The rotor of a small outrunner motor needs a top that joins its magnet ring to the shaft. Heights are from the ring's upper end, upward positive.

- Ring: 25.9 mm bore, 28.5 mm outside. It must run true to the shaft, since the air gap is only 0.2 mm.
- Magnets: 14 on the ring's bore, 1.2 mm thick, with upper ends at -1.5 and gaps of 1.4 mm between them. They need spacing while their glue cures.
- Shaft: 5.53 mm where it is held. Its 7 mm shoulder bears upward at +0.3.
- Propeller: bears on a face at +4.7 and is clamped there by a nut with an 11 mm flange.
- Coils: reach -0.2, out to 10.4 mm radius, and need cooling air.
- 0.15 N m at up to 30,000 rpm, outdoors.
- 12,000 a year.

Running true matters most, so the spigot for the ring, the shaft's bore and the cone are turned in one chucking. Aluminium 7075-T6 keeps the rotor light.

The bore is 5.5 mm, a 0.03 mm press on the shaft. The spigot is 25.94 mm, a 0.04 mm press in the ring. Under the spigot, 14 milled teeth, 1.3 mm wide and 1 mm high, reach between the magnets and space them for gluing.

Six windows open the top to air over the coils, from 4.5 to 12.1 mm radius. They leave six spokes 2.6 mm wide. The torque puts 0.15 / 0.0121 / 6 = 2 N on each spoke, less than 10 MPa. The top slopes from the 11 mm propeller seat down to the rim, so the spokes are thickest at the hub. The flat underside clears the coils by 0.5 mm. A shallow flute, 0.35 mm deep, runs along each spoke.

The part in FreeCAD (millimetres):

```python
"""Motor bell. z = 0 is the motor's mounting face; the ring's upper end lies at z = 14.3."""

import math
import FreeCAD as App
import Part
from FreeCAD import Vector

CORNER = 1.1  # radius of the windows' outer corners
STATOR_D = 23
MAGNETS = 14
MAGNET_T = 1.2
AIR_GAP = 0.2
GLUE_LINE = 0.05
BELL_D = 28.5
RING_TOP = 14.3
RING_BORE = STATOR_D + 2 * (AIR_GAP + MAGNET_T + GLUE_LINE)  # the ring's wall carries half a magnet's flux below the steel's knee
SPIGOT_Z, SPIGOT_BORE, BELL_UNDER, BELL_PRESS = 12.8, 24.3, 14.6, 0.04
COMB_W, COMB_H = 1.3, 1  # teeth under the spigot that space the magnets
RIM_TOP, RIM_CHAMFER, SEAT_D, CONE_TOP, SEAT_Z = 15.8, 0.5, 11, 18.3, 19
SPOKES, SPOKE_W, WINDOW_IN, WINDOW_OUT, FLUTE_D, FLUTE_DEEP = 6, 2.6, 5.8, 12.1, 1.5, 0.35
BELL_BORE = 5.5
LEAD_IN = 0.3
Z = Vector(0, 0, 1)


def profile(points):
    """The section of a round piece from (diameter, z) points."""
    corners = [Vector(d / 2, 0, z) for d, z in points]
    return Part.Face(Part.makePolygon(corners + corners[:1]))


def turned(face, base, axis):
    """The solid that a face sweeps in a full turn."""
    return Part.makeSolid(face.revolve(base, axis, 360).Shells[0])


def polar(shape, count, start=0):
    """Copies of a shape, evenly spaced about the z axis."""
    return [shape.rotated(Vector(), Z, start + i * 360 / count) for i in range(count)]


def bell_top():
    """(diameter, z) from the propeller's seat out to the rim."""
    return [(SEAT_D, SEAT_Z), (SEAT_D, CONE_TOP), (BELL_D - 2 * RIM_CHAMFER, RIM_TOP), (BELL_D, RIM_TOP - RIM_CHAMFER)]


def bell_spigot():
    d = RING_BORE + BELL_PRESS
    return [(BELL_D, RING_TOP), (d, RING_TOP), (d, SPIGOT_Z + LEAD_IN), (d - LEAD_IN, SPIGOT_Z), (d - LEAD_IN, SPIGOT_Z - COMB_H)]


def bell_bore():
    return [(BELL_BORE + LEAD_IN, BELL_UNDER), (BELL_BORE, BELL_UNDER + LEAD_IN / 2), (BELL_BORE, SEAT_Z)]


def bell_window():
    """The window between two spokes, about +x."""
    half = math.radians(180 / SPOKES)
    apex = SPOKE_W / 2 / math.sin(half)
    reach = half - math.asin(SPOKE_W / 2 / WINDOW_OUT)
    tip = Vector(apex, 0, 0)
    low = Vector(WINDOW_OUT * math.cos(reach), -WINDOW_OUT * math.sin(reach), 0)
    high = Vector(low.x, -low.y, 0)
    edges = [
        Part.LineSegment(tip, low).toShape(),
        Part.Arc(low, Vector(WINDOW_OUT, 0, 0), high).toShape(),
        Part.LineSegment(high, tip).toShape(),
    ]
    window = Part.Face(Part.Wire(edges)).extrude(Vector(0, 0, SEAT_Z))

    def uprights(shape):
        found = [e for e in shape.Edges if abs(e.CenterOfMass.z - SEAT_Z / 2) < 0.01]
        return sorted(found, key=lambda e: e.CenterOfMass.x)

    window = window.makeFillet(CORNER, uprights(window)[1:])
    return window.makeFillet((WINDOW_IN - apex) / (1 / math.sin(half) - 1) * 0.6, uprights(window)[:1])


def bell_flute():
    """The two ends of the ball cutter's centre along the spoke on +x."""
    (d0, z0), (d1, z1) = bell_top()[1:3]
    slope = (z1 - z0) / (d1 - d0) * 2
    return [Vector(r, 0, z0 + slope * (r - d0 / 2) + (FLUTE_D / 2 - FLUTE_DEEP) * math.hypot(1, slope)) for r in (SEAT_D / 2 + FLUTE_D, WINDOW_OUT)]


inner, outer = bell_flute()
along = (outer - inner).normalize()
up = along.cross(Vector(0, 1, 0))
r = FLUTE_D / 2
start, end = inner - along * r, outer + along * r
slot = Part.Wire([
    Part.Arc(start, inner + (up - along) * (r * math.sqrt(0.5)), inner + up * r).toShape(),
    Part.LineSegment(inner + up * r, outer + up * r).toShape(),
    Part.Arc(outer + up * r, outer + (up + along) * (r * math.sqrt(0.5)), end).toShape(),
    Part.LineSegment(end, start).toShape(),
])
flute = turned(Part.Face(slot), inner, along)

recess = [(SPIGOT_BORE, SPIGOT_Z - COMB_H), (SPIGOT_BORE, BELL_UNDER)]
bell = turned(profile(bell_top() + bell_spigot() + recess + bell_bore()), Vector(), Z)

tooth = Part.makeBox(BELL_D / 2, COMB_W, COMB_H, Vector(BELL_D / 4, -COMB_W / 2, SPIGOT_Z - COMB_H))
gaps = Part.makeCylinder(BELL_D / 2, COMB_H, Vector(0, 0, SPIGOT_Z - COMB_H)).cut(polar(tooth, MAGNETS))
bell = bell.cut(gaps)
bell = bell.cut(polar(bell_window(), SPOKES, 180 / SPOKES))
bell = bell.cut(polar(flute, SPOKES))

result = bell.removeSplitter()
Part.show(result)
```
